- Lets a fitter see at a glance that a thruster carries a right-handed propeller. It also passes the nut's force to the hub.
- The propeller is black nylon. Its hub has a round recess, 20.6 across and 3 deep. On the recess's floor a steel rim, 9.6 inside and 12 outside, takes the force.
- M5 lock nut, 8 across flats and 6.2 high, pulling 1,500 N. The stud stands 9 out of the floor.
- Left-handed propellers have a plain washer, 15 across.
- Sea water. 80 are needed a year.

The mark has to survive the sea and be hard to leave out, so it is the washer itself. A bright disc of 20 nearly fills the black recess, with 0.3 all round, and is easily told from a washer of 15.

The nut is narrower than the rim below it, so the disc must bridge the gap. At 2 mm thick its shear at the rim is 1,500 / (π × 9.6 × 2) = 25 MPa. Bending asks more of it. The nut bears at about 6.2 across, so the moment over a diameter is 1,500 × (4.8 − 3.1) / π = 810 N mm. With 316 yielding at 205 MPa, the disc gives way right across only at (20 − 5.5) × 2² / 4 × 205 = 2,970 N mm, 3.7 times as much. The hole's edge alone comes near yield, which at worst dishes the disc a little. Disc and nut together take 8.2 of the stud's 9 mm, so the lock nut's insert is fully on the thread.

It is laser-cut from 2 mm sheet of 316 with a 5.5 hole, then tumbled and passivated. It is flat and needs no tool.

CAD program (OpenSCAD, mm):

```openscad
// Hub collar. Marks a right-handed propeller. It lies under the nut, in place of the washer.

$fn = 96;

eps = 0.01;

d = 20;
bore = 5.5;  // ISO 273 medium
length = 2;  // DIN 7349

difference() {
    cylinder(d = d, h = length);
    translate([0, 0, -eps])
        cylinder(d = bore, h = length + 2 * eps);
}
```
